Background: a toy robot's right thigh is screwed together from its outer side. A raised green pad, with a flat for a name, is wanted there as armour and to hide the screws.

Datum: the axis and face of a 5.6 mm boss on the thigh, ready for a 2.6 mm tapping screw; x to the rear, y up, z outward.
- The thigh's curved skin lies about 2 mm below the datum at the boss and 9 mm below it at y = 28.5.
- A 3 mm hole in the skin at (-7, 28.5).
- Screw wells to cover, 5.4 mm across, at (-6, 39) and (7, 10.5).
- The pad must come off for service, and must not turn or lift when a child picks at it.
- 60,000 a year.

The pad must hide two screws and still come off, so glue is out. One screw in the thigh's boss holds it, and a 2.85 mm peg in the skin's hole stops it turning. The screw's head sinks into a well, with 1.6 mm of plastic under it.

I mould it in green ABS as a hollow shell, 1.5 mm thick. Made solid it would sink at the surface and waste material. So would a solid stem for the peg: 4 mm thick, it would run up to the 1.5 mm front and leave a sink mark at the edge of the name panel. Stem and peg are therefore one cross of ribs down to the tip, 4 mm across in the stem and 2.85 mm in the hole; a round peg on a cross would trap the mould's steel between the ribs. The ribs meet the front at 60% of its thickness: 0.9 mm, and 0.6 mm for the arm that reaches under the panel, where the front is only 1 mm thick. They narrow by 0.2 mm toward the tip, so that they leave the mould. The pad is about 27 mm wide and 51 mm high with well-rounded corners, which covers both screw wells.

The back follows the thigh's curve 0.1 mm clear of it, so the rim sits close and gives a fingernail little to catch. The front leans 13°, like the skin beneath it, and stands out evenly with sloped sides. A panel 0.5 mm deep is sunk into it for the name, where the lettering is protected from rubbing. The mould parts along the thigh's curve.

CAD program (CadQuery, mm):

```python
"""Right thigh pad. The thigh's boss has its axis at x = 5, y = 137.5 and its face at z = -24; outward is -z.
The functions draw the left pad, with z outward, and the last lines mirror it."""

import math
import cadquery as cq

DRAFT, SEAM_DRAFT, RIB_DRAFT = 1, 3, 0.6
FAR = 60  # well beyond the pad's front
THIGH = ((112, -31, 24, 24, 28, 2.8, 3), (124, -31.5, 24, 24.5, 29.5, 2.8, 3), (145, -26.5, 24, 20, 29, 2.7, 3), (165, -20.5, 22.5, 15, 27, 2.6, 3), (177, -16, 19.5, 12, 25, 2.6, 3), (184, -10, 13, 9, 22, 2.6, 2.8), (187, -4, 6, 5, 18, 2.6, 2.6))
PAD_AT, PAD_TILT, PAD_SIZE, PAD_HIGH = (3, 157, 17.5), 13, (27, 51), 7.5
SCREW = (2.6, 8, 2.05, 2.8)
TUBE = 8
HEAD_BORE = 5.4
PAD_SCREW, PAD_SEAT, PAD_PEG = (5, 137.5), 24, (-2, 166)
CASE_WALL = 1.5


def tan(degrees):
    return math.tan(math.radians(degrees))


def prism(wide, long, radius, high, draft):
    """A block with round corners, centred on the origin. It narrows on its way up by the draft, and widens if that is negative."""
    profile = cq.Sketch().rect(wide, long).vertices().fillet(radius)
    return cq.Workplane("XY").placeSketch(profile).extrude(high, taper=draft)


def post(at, d, z0, z1, draft):
    """A round pin or hole, d across at z0, with draft as in prism."""
    length = z1 - z0
    return cq.Workplane(obj=cq.Solid.makeCone(d / 2, d / 2 - length * tan(draft), length, cq.Vector(*at, z0), cq.Vector(0, 0, 1)))


def blend(rows):
    """A function of 0 to 1 that runs smoothly through the rows and never overshoots them."""
    steps = [max(math.dist(a[:2], b[:2]), math.dist(a[2:4], b[2:4]), math.hypot(b[4] - a[4], math.dist(a[:2], b[:2]))) for a, b in zip(rows, rows[1:])]
    rates = [[(v - u) / h for u, v in zip(a, b)] for a, b, h in zip(rows, rows[1:], steps)]
    slopes = [rates[0], *([2 * p * q / (p + q) if p * q > 0 else 0 for p, q in zip(a, b)] for a, b in zip(rates, rates[1:])), rates[-1]]
    marks = [sum(steps[:k]) for k in range(len(steps) + 1)]

    def row(share):
        s = share * marks[-1]
        k = min(max(sum(mark <= s for mark in marks) - 1, 0), len(steps) - 1)
        t, h = min(max((s - marks[k]) / steps[k], 0), 1), steps[k]
        past = s - marks[k] - t * h
        return [(1 + 2 * t) * (1 - t) ** 2 * a + t * t * (3 - 2 * t) * b + t * (1 - t) * h * ((1 - t) * p - t * q) + past * (p if past < 0 else q)
                for a, b, p, q in zip(rows[k], rows[k + 1], slopes[k], slopes[k + 1])]
    return row


def lobe(rows, inset):
    """Half of a sculpted body, lofted through rows (x0, y0, x1, y1, depth, n0, n1): each an arch from one edge of the parting to the other.
    n is 2 for an ellipse and 4 for a full section. A negative inset makes the body that much larger all round."""
    row = blend(rows)

    def point(share, angle):
        x0, y0, x1, y1, depth, n0, n1 = row(share)
        c, s = math.cos(angle), math.sin(angle)
        n = n0 if c > 0 else n1
        r = (abs(c) ** n + abs(s) ** n) ** (-1 / n)
        k = 0.5 - c * r * (0.5 - tan(SEAM_DRAFT) * s * r * depth / math.hypot(x1 - x0, y1 - y0))
        return cq.Vector(x0 + k * (x1 - x0), y0 + k * (y1 - y0), depth * s * r)

    def normal(share, angle):
        return (point(share + 0.02, angle) - point(share - 0.02, angle)).cross(point(share, angle + 0.03) - point(share, angle - 0.03)).normalized()

    inward = -inset * math.copysign(1, normal(0.5, math.pi / 2).z)

    def skin(share, angle):
        p = point(share, angle) + normal(share, angle) * inward
        return cq.Vector(p.x, p.y, 0) if angle in (0, math.pi) else p

    def end(share, way, angle):
        """Where a line of the skin meets the drafted flat that closes this end."""
        corner = point(share, 0)
        edge = (point(share, math.pi) - corner).normalized()
        across = cq.Vector(-edge.y, edge.x, 0)
        into = across * math.copysign(1, across.dot(point(0.5, math.pi / 2) - corner)) - cq.Vector(0, 0, tan(DRAFT))
        for _ in range(5):
            here, on = ((skin(s, angle) - corner).dot(into) - inset for s in (share, share + way * 0.001))
            share -= way * 0.001 * here / (on - here)
        return share

    net = []
    for angle in (math.pi * (k / 16) for k in range(17)):
        first, last = end(0, 1, angle), end(1, -1, angle)
        net.append([skin(first + (last - first) * k / 20, angle) for k in range(21)])
    face = cq.Face.makeSplineApprox(net, tol=0.03, minDeg=3, maxDeg=3)
    *sides, start, finish = sorted(face.Edges(), key=lambda e: abs(e.positionAt(0.5).z))
    chords = [cq.Edge.makeLine(e.startPoint(), e.endPoint()) for e in (start, finish)]
    flats = [cq.Face.makeFromWires(cq.Wire.assembleEdges(edges)) for edges in ([start, chords[0]], [finish, chords[1]], [*sides, *chords])]
    return cq.Workplane(obj=cq.Solid.makeSolid(cq.Shell.makeShell([face, *flats])))


def on_slope(body):
    """Moves a body from the origin to the pad's tilted front."""
    return body.rotate((0, 0, 0), (1, 0, 0), -PAD_TILT).translate(PAD_AT)


def pad_body(inset):
    x, y, _ = PAD_AT
    wide, long = PAD_SIZE
    sides = prism(wide + 1 - 2 * inset, long + 1 - 2 * inset, 12, 37 + inset, 3).translate((x, y, 3 - inset))
    front = prism(wide + 18 - 2 * inset, long + 20 - 2 * inset, 16, PAD_HIGH - inset + 10, 33).translate((0, -1, -10))
    return sides.intersect(on_slope(front))


def cross_peg():
    """The peg and its stem: ribs at 60% of the front where they meet it, narrowing toward the tip. The last one reaches under the name panel."""
    x, y = PAD_PEG
    high = 22.3 - 11  # they end inside the front, short of the panel's floor
    arms = (
        cq.Workplane("YX", origin=(x, y, 22.3))
        .rect(6, 0.9).extrude(high, taper=RIB_DRAFT)
        .moveTo(0, -1.5).rect(0.9, 3).extrude(high, taper=RIB_DRAFT)
        .moveTo(0, 1.5).rect(0.6, 3).extrude(high, taper=RIB_DRAFT)
    )
    stem = cq.Workplane("XY", origin=(x, y, 12)).circle(2.85 / 2).extrude(5)
    return post(PAD_PEG, 4, 16.5, 23, -RIB_DRAFT).union(stem).intersect(arms)


def make_left_thigh_pad():
    room = pad_body(CASE_WALL).cut(post(PAD_SCREW, TUBE, PAD_SEAT, FAR, -RIB_DRAFT))
    thigh = lobe([(x0, y, x1, y, above, n0, n1) for y, x0, x1, above, _, n0, n1 in THIGH], -0.1)
    name_panel = on_slope(prism(8, 31, 3.9, 1.5, -20).translate((0, 1.5, PAD_HIGH - 0.5)))
    screw_hole = cq.Workplane("XY", origin=(*PAD_SCREW, PAD_SEAT - 1)).circle(SCREW[3] / 2).extrude(4)
    head_bore = post(PAD_SCREW, HEAD_BORE, PAD_SEAT + 1.6, 40, -DRAFT)
    return (
        pad_body(0)
        .cut(room)
        .cut(thigh)
        .cut(name_panel)
        .union(cross_peg())
        .cut(screw_hole)
        .cut(head_bore)
    )


result = make_left_thigh_pad().mirror("XY")
```
